This is the front half of a six-rotor drone's body shell, which keeps rain off the electronics. Take x sideways, the nose toward −y, and z up from the arm axes. The rear half meets it at y = 0 and has the same edge, turned half a turn. Tubes of 38 mm leave the centre every 60° and are bonded in: two lie on the joint, and two pass through this half at 240° and 300°. M3 screws come down through a 254 mm wide frame plate, underside z = −26, at (±106, −97) and (±42, −188). An oval lid, 256 × 418 mm, starts at z = 34, and a belly cover, 256 × 402 mm, at z = −43; each has one screw at the nose, with a 5 mm lamp between. A 4 mm parachute strop can pull up with 1,250 N under a side tube near x = 150. We need 40 a year.

The frame plate is nearly as wide as the covers, so the shell has to slide on from the nose. At 40 a year a mould for this shape wouldn't pay, so it is sintered in PA12 and lacquered, with 2 mm walls.

Each tube gets a stub that stands out about 35 mm and is bored 38.4 mm, which leaves 0.2 mm a side for glue, and a 16 mm blend into the body. The strop bears on the stub over about 4 × 44 mm, which is 7 MPa, with the tube close behind it.

A glued lip, 8 mm long and 3 mm thick, stands on one side of the joint only, so two halves with the same edge fit each other after half a turn. The lid laps over a 4.5 mm upstand and rain runs off outside it. The belly cover sits in a rebate. Four lugs rise to the plate with holes for M3 inserts, and a tongue at the nose takes each cover's screw. The lower tongue's face follows the curve of the 1.8 mm belly cover and stops 0.3 mm short of its inside at the screw, as at the lid. A flat face 2 mm further in would leave 2.3 mm, and tightening the screw would then bend the cover and the 1.8 mm flange that the tongue hangs on.

The part in CadQuery (millimetres):

```python
"""Hull half."""

import math
import cadquery as cq

BEARINGS = (0, 60, 120, 180, 240, 300)
SIDE_ARMS = (0, 180)
INSERT3_D = 4
PILOT_D = 2.3
FULLNESS = 2.5
HULL_ROWS = [(-44, 130, 203), (-26, 137, 215), (-4, 140, 220), (16, 137, 217), (33, 130, 211)]
HULL_WALL, HULL_FLANGE, FLANGE_WIDTH, REBATE, RIM_GAP, RIM_PLAY = 2, 3, 8, 1, 0.2, 0.8
HULL_LAP, LAP_T, LAP_PLAY = 8, 3, 0.2
UPSTAND, UPSTAND_T, UPSTAND_H = (122, 201.5), 1.6, 4.5
STUB_END = {a: 176 if a in SIDE_ARMS else 235 for a in BEARINGS}
STUB_LENGTH, STUB_ROOT_D, STUB_TIP_D, STUB_BORE, STUB_BLEND = 70, 48, 41, 38.4, 16
BELLY_ROWS = [(-43, 128, 201), (-51, 124, 196), (-59, 113, 182), (-66, 90, 151), (-70, 67, 122)]
HULL_TOP = HULL_ROWS[-1][0]
HULL_SCREWS = [(-106, -97), (106, -97), (-42, -188), (42, -188)]  # in the front half
NOSE_LAMP = cq.Location((0, -212, 13), (1, 0, 0), 90)
BELLY_SCREW = cq.Location((0, -198.3, -48.1), (1, 0, 0), 122)
LID_SCREW = cq.Location((0, -192, 47.3), (1, 0, 0), 26.7)
PLATE_T, PLATE_GAP = 2, 48
UNDER_Z = -PLATE_GAP / 2 - PLATE_T


def polar(r, angle):
    return r * math.cos(math.radians(angle)), r * math.sin(math.radians(angle))


def oval(z, a, b):
    """The body's plan at one height: a full ellipse."""
    ways = [polar(1, 90 + k * 360 / 32) for k in range(32)]
    reach = [(abs(x) ** FULLNESS + abs(y) ** FULLNESS) ** (-1 / FULLNESS) for x, y in ways]
    points = [(a * x * f, b * y * f) for (x, y), f in zip(ways, reach)]
    return cq.Workplane(origin=(0, 0, z)).spline(
        points, periodic=True, parameters=list(range(33)), makeWire=True
    )


def block(xs, ys, zs):
    size = [v[1] - v[0] for v in (xs, ys, zs)]
    return cq.Workplane().box(*size, centered=False).translate((xs[0], ys[0], zs[0]))


def bore(place, d, depth, above=0):
    """A round hole that runs down the z axis of its place."""
    return (
        cq.Workplane(cq.Plane(place))
        .workplane(offset=above)
        .circle(d / 2)
        .extrude(-(depth + above))
    )


def hull_form(grown):
    rows = [oval(z, a + grown, b + grown).val() for z, a, b in HULL_ROWS]
    return cq.Workplane(obj=cq.Solid.makeLoft(rows))


def seam_lap():
    """A lip inside the seam, on one side of each half, which the other half is glued over."""
    heights = (-38, HULL_TOP - HULL_FLANGE - 1)
    root = hull_form(-HULL_WALL / 2).intersect(block((0, 250), (-HULL_LAP, 0), heights))
    return (
        hull_form(-HULL_WALL - LAP_PLAY)
        .intersect(block((0, 250), (0, HULL_LAP), heights))
        .union(root)
        .cut(hull_form(-HULL_WALL - LAP_PLAY - LAP_T))
        .cut(cq.Workplane("YZ").circle(STUB_BORE / 2 + 1).extrude(250, both=True))
    )


def hull_shell():
    """What both halves share; the front one is drawn."""
    (low, low_a, low_b), mouth = HULL_ROWS[0], [v - UPSTAND_T for v in UPSTAND]
    room = (
        hull_form(-HULL_WALL)
        .cut(block((-250, 250), (-250, 250), (HULL_TOP - HULL_FLANGE, HULL_TOP + 1)))
        .cut(block((-250, 250), (-250, 250), (low - 1, low + HULL_FLANGE)))
        .union(oval(0, *mouth).extrude(50))
        .union(oval(0, low_a - FLANGE_WIDTH, low_b - FLANGE_WIDTH).extrude(-50))
    )
    # lugs under the lower plate
    for (x, y), out in zip(HULL_SCREWS, ((-1, 0), (1, 0), (0, -1), (0, -1))):
        lug = (
            cq.Workplane(origin=(x + 12 * out[0], y + 12 * out[1], UNDER_Z))
            .slot2D(24 + 10, 10, 90 if out[1] else 0)
            .extrude(low + REBATE + 0.5 - UNDER_Z)
        )
        room = room.cut(lug)

    roots = [
        cq.Location((0, 0, 0), (0, 0, 1), a)
        * cq.Location((STUB_END[a], 0, 0))
        * cq.Location((0, 0, 0), (0, 1, 0), 90)
        for a in BEARINGS
    ]
    stub = cq.Solid.makeCone(
        STUB_ROOT_D / 2, STUB_TIP_D / 2, STUB_LENGTH, cq.Vector(0, 0, -STUB_LENGTH)
    )
    hull = hull_form(0)
    for root in roots:
        hull = hull.union(stub.moved(root))
    hull = (
        hull.edges()
        .filter(lambda e: e.geomType() == "BSPLINE" and 120 < e.Length() < 200)
        .fillet(STUB_BLEND)
    )
    # the lid laps over this upstand, so that rain runs off outside
    hull = hull.union(oval(HULL_TOP, *UPSTAND).extrude(UPSTAND_H)).cut(room)
    z, a, b = BELLY_ROWS[0]
    hull = hull.cut(oval(z + RIM_GAP, a + RIM_PLAY, b + RIM_PLAY).extrude(-10))
    for root in roots:
        hull = hull.cut(bore(root, STUB_BORE, STUB_LENGTH, 1))
    hull = hull.cut(block((-250, 250), (0, 250), (-60, 60))).union(seam_lap())
    hull = hull.cut(
        cq.Workplane(origin=(0, 0, UNDER_Z))
        .pushPoints(HULL_SCREWS)
        .circle(INSERT3_D / 2)
        .extrude(-8)
    )
    # tongues for the screws of the belly cover and the lid; their faces follow the covers, 0.3 mm inside them at the screws
    for points in (
        [(-198.5, -42.5), (-197.3, -45.7), (-195.9, -47.9), (-191.9, -51.5), (-183.8, -46.6), (-187, -41), (-198.5, -41)],
        [(-201, HULL_TOP - 2), (-196, HULL_TOP - 2), (-183, 40.5), (-186.6, 47.65), (-195.6, 43.1), (-201, 37.5)],
    ):
        hull = hull.union(cq.Workplane("YZ").polyline(points).close().extrude(5, both=True))
    return hull.cut(bore(BELLY_SCREW, PILOT_D, 13)).cut(bore(LID_SCREW, PILOT_D, 13))


def lamp_seat(body, lamp):
    stud = cq.Workplane(cq.Plane(lamp)).workplane(offset=1).circle(9 / 2).extrude(3.5)
    return body.union(stud).cut(bore(lamp, 5.2, 1, 10))


shell = hull_shell()
result = lamp_seat(shell, NOSE_LAMP)
```
